A black teardrop on the left of a humanoid robot's head takes the sunk heads of the screws that hold the head's covers together, and is held by the same screws. x counts from the head's middle to its right, y forward from the neck's axis, z up from the waist.

- The head's cover has a recess with its floor at x −72. Its outline is a belt round two circles: radius 29.3 at y −2, z 594, and radius 15.3 at y 10, z 550. The rim round it stands out to x −81.5 at most.
- Two M3 screws go through the recess into the deck, whose edge lies at x −70, at (y, z) = (−8, 571) and (14, 571).
- One M3 screw goes into the visor's arm, whose face lies at x −68, at (14, 604).
- All three are 16 mm long and need 6 mm of thread.
- No head may stand out. 30 a year.

Screw length sets the depths. A 16 mm screw with 6 in its thread leaves 10 for what it clamps, so the heads sit at x −80 over the deck and at x −78 over the visor's arm. Each lies in a 6.5 mm counterbore, below an outer face at x −84.

That makes the ear a solid block 12 mm thick, at least 2.5 mm proud of the rim. It is printed in PA12, smoothed and painted black.

Its outline is 0.3 mm smaller than the recess all round, which leaves room for paint. A 3 mm chamfer softens the outer edge. A round dish, 28 mm across and 1.5 deep, marks the upper circle; the visor's counterbore keeps 1.6 mm away from it.

CAD program (build123d, mm):

```python
"""Left ear."""

import math
from collections import namedtuple
from functools import cache
from build123d import *

EAR = ((-2, 594, 29), (10, 550, 15))  # teardrop: two circles (y, z, radius)
EAR_X = (72, 84)
CLEARANCE = {2: 2.4, 3: 3.4, 4: 4.5, 5: 5.5, 6: 6.6}
COUNTERBORE = {2: 4.5, 3: 6.5, 4: 7.5, 5: 9, 6: 11}
SUNK_HEAD = {2: 4.5}  # ISO 10642
DECK_Z, DECK_X = (568, 574), 70
X, Y, Z = Vector(1, 0, 0), Vector(0, 1, 0), Vector(0, 0, 1)
CUT = Mode.SUBTRACT
FAR = 400  # longer than any piece is wide


def polar(radius, degrees):
    return radius * math.cos(math.radians(degrees)), radius * math.sin(math.radians(degrees))


def at(origin, z_dir=Z, x_dir=None):
    return Plane(origin=origin, z_dir=z_dir, x_dir=x_dir).location


def outline(corners, radius=0):
    """A face through corners (x, y) or (x, y, radius), each rounded."""
    points, edges, ends = [Vector(c[0], c[1]) for c in corners], [], []
    for k, corner in enumerate(points):
        r = corners[k][2] if len(corners[k]) > 2 else radius
        back, on = (points[k - 1] - corner).normalized(), (points[(k + 1) % len(points)] - corner).normalized()
        half = math.acos(back.dot(on)) / 2
        ends.append((corner + back * (r / math.tan(half)), corner + (back + on).normalized() * (r / math.sin(half) - r), corner + on * (r / math.tan(half))))
    for k, (a, m, b) in enumerate(ends):
        if (b - a).length > 1e-6:
            edges.append(Edge.make_three_point_arc(a, m, b))
        if (ends[(k + 1) % len(ends)][0] - b).length > 1e-6:
            edges.append(Edge.make_line(b, ends[(k + 1) % len(ends)][0]))
    return Face(Wire(edges))


def disc(x, y, radius):
    return Face(Wire.make_circle(radius, Plane((x, y, 0))))


def belted(*circles):
    """The face inside a belt laid round circles (x, y, radius), listed anticlockwise; it passes outside one of negative radius."""
    edges, spans = [], []
    for (x0, y0, r0), (x1, y1, r1) in zip(circles, (*circles[1:], circles[0])):
        spans.append(math.degrees(math.atan2(y1 - y0, x1 - x0) - math.acos((r0 - r1) / math.hypot(x1 - x0, y1 - y0))))
    for k, (x, y, r) in enumerate(circles):
        turn = (spans[k] - spans[k - 1]) % 360 - 360 * (r < 0)
        a, m, b = (Vector(x, y) + Vector(polar(r, spans[k - 1] + turn * t)) for t in (0, 0.5, 1))
        x1, y1, r1 = circles[(k + 1) % len(circles)]
        edges += [Edge.make_three_point_arc(a, m, b), Edge.make_line(b, Vector(x1, y1) + Vector(polar(r1, spans[k])))]
    return Face(Wire(edges))


def prism(face, axis, start, end):
    """A face drawn in (y, z), (x, z) or (x, y), run along the axis X, Y or Z."""
    plane = Plane.YZ if axis == X else Plane.XZ if axis == Y else Plane.XY
    return Solid.extrude(face.moved(Pos(axis * start) * plane.location), axis * (end - start))


def pad(face, axis, start, end, mode=Mode.ADD):
    """Extrudes a sketch, or several, into the piece that is being built."""
    add([prism(f, axis, start, end) for f in (face if isinstance(face, list) else [face])], mode=mode)


def holes(places, *steps):
    """The room of a stepped hole at each place; steps: its corners (diameter, z) from the mouth down."""
    section = outline([(0, steps[0][1]), *((d / 2, z) for d, z in steps), (0, steps[-1][1])])
    hole = Solid.revolve(section.moved(Plane.XZ.location), 360, Axis.Z)
    return [hole.moved(p) for p in places]


def cut(*rooms):
    add([solid for room in rooms for solid in (room if isinstance(room, list) else [room])], mode=CUT)


Screws = namedtuple("Screws", "kind size length grip places")


def buttons(size, length, grip, places):
    return Screws("Button screw", size, length, grip, places)


def shell_screws(length, *spots):
    """M3 screws that hold a shell, 6 deep in the frame at each (point, outward direction)."""
    return buttons(3, length, length - 6, [at(p, n) * Pos(0, 0, length - 6) for p, n in spots])


def some(screws, keep):
    return screws._replace(places=[p for p in screws.places if keep(p.position)])


def together(*sets):
    return sets[0]._replace(places=[p for screws in sets for p in screws.places])


def clear(screws, sink=0):
    """Clearance holes through what the screws clamp, counterbored if the heads are sunk."""
    shank, head = CLEARANCE[screws.size], COUNTERBORE[screws.size]
    mouth = [(top := SUNK_HEAD[screws.size], 0), (shank, (shank - top) / 2)] if screws.kind == "Countersunk screw" else [(shank, 0)]
    cut(holes(screws.places, *([(head, sink), (head, 0)] if sink else []), *mouth, (shank, -screws.grip)))


def both(point, direction):
    """A spot on the right, and its mirror image."""
    p, n = Vector(point), Vector(direction)
    return [(p, n), (Vector(-p.X, p.Y, p.Z), Vector(-n.X, n.Y, n.Z))]


EAR_SCREWS = shell_screws(16, *(spot for y in (-8, 14) for spot in both((DECK_X, y, sum(DECK_Z) / 2), X)))
VISOR_SCREWS = shell_screws(16, *both((DECK_X - 2, 14, 604), X))


def ear_outline(play=0):
    return belted(*((y, z, r + play) for y, z, r in EAR))


@cache
def make_right_ear():
    with BuildPart() as part:
        pad(ear_outline(), X, *EAR_X)
        chamfer(part.faces().sort_by(Axis.X)[-1].edges(), 3)
        pad(disc(*EAR[0][:2], 14), X, EAR_X[1] - 1.5, FAR, CUT)
        clear(some(together(EAR_SCREWS, VISOR_SCREWS), lambda p: p.X > 0), 10)
    return part.part


right = make_right_ear()

with BuildPart() as left:
    add(right)
    mirror(about=Plane.YZ, mode=Mode.REPLACE)

result = left.part
```
